This shaft carries a mower's cutting power from a belt at its left end to another at its right.

Lengths in mm, each way from the shaft's middle:
- Two ball bearings 6205, bore 25; inner rings between 98 and 113, with a spacer tube between them.
- Pulleys: bore 25, keyway for an 8 × 7 × 32 key; belt middle at 155.75.
- An M10 screw and end plate at each end draw the pulley against the bearing, through a 3 mm spacer ring between 113 and 116. The plate's seat on the pulley is at 161.25.
- Bearings and pulleys go on from the ends.

Duty: 3,600 rpm and 27 N m. When the clutch slips, 110 N m and 2.8 kN of belt pull at each end. The housing is sealed, but the ends see dust and damp. Demand is 300 a year.

Since everything slides on from the ends and is clamped between two screws, the shaft needs no shoulders. It can be one plain diameter: inch bar in C45, sawn to 320.5 mm and ground to 25.01. Inch bar leaves just 0.2 mm a side to grind off, so no turning is needed. The 0.01 over size gives the inner rings a light press fit.

Bending is greatest at a bearing: 2.8 kN × 50 mm = 141 N m of bending is 92 MPa, and 110 N m of torque adds 36 MPa of shear. Together that is 111 MPa.

Each keyway is closed and 4 mm deep. The tapped hole reaches under it, and 3.5 mm of steel remains between the two. The ends stop at 160.25, 1 mm inside the pulleys' seats, so the end plates press on the pulleys and not on the shaft. Small lead-ins at the ends start the bearings.

The part in OpenSCAD (millimetres):

```openscad
// Jackshaft.

$fn = 96;
eps = 0.01;

ROTOR_BEARING = [25, 36.6, 62, 17];  // a 6305 elsewhere in the mower; only its bore is used here, 25 like that of this shaft's 6205s
JOURNAL_D = ROTOR_BEARING[0];
AXLE_D = 25;
PULLEY_HALF = 16.5;
ARM_BELT_Y = 99.5;
SIDE_BELT_Y = 411;
JACK_Y = (ARM_BELT_Y + SIDE_BELT_Y) / 2;
PULLEY_RECESS = 11;
JACKSHAFT_HALF = SIDE_BELT_Y - JACK_Y + PULLEY_HALF - PULLEY_RECESS - 1;
JACK_KEY_AT = JACKSHAFT_HALF - 20;
KEY = [8, 7, 4, 32];  // key's width, height, depth, length

JOURNAL_FIT = JOURNAL_D + 0.01;
SHAFT_TAP_DEPTH = 34;
SHAFT_LEAD = 0.5;

// A closed keyway in the +x side of a shaft along z.
module key_seat(shaft, z) {
    width = KEY[0];
    height = KEY[1];
    depth = KEY[2];
    length = KEY[3];
    translate([shaft / 2 - depth, 0, z])
        rotate([0, 90, 0])
            linear_extrude(height)
                hull()
                    for (side = [-1, 1])
                        translate([side * (length - width) / 2, 0])
                            circle(d = width);
}

module ground_shaft(diameter, half, thread) {
    r = diameter / 2;
    difference() {
        rotate_extrude()
            polygon([
                [0, -half],
                [r - SHAFT_LEAD, -half],
                [r, -half + SHAFT_LEAD],
                [r, half - SHAFT_LEAD],
                [r - SHAFT_LEAD, half],
                [0, half]
            ]);
        translate([0, 0, -half - eps])
            cylinder(d = thread, h = SHAFT_TAP_DEPTH + eps);
        translate([0, 0, half - SHAFT_TAP_DEPTH])
            cylinder(d = thread, h = SHAFT_TAP_DEPTH + eps);
    }
}

difference() {
    ground_shaft(JOURNAL_FIT, JACKSHAFT_HALF, 10);
    for (z = [-JACK_KEY_AT, JACK_KEY_AT])
        key_seat(AXLE_D, z);
}
```
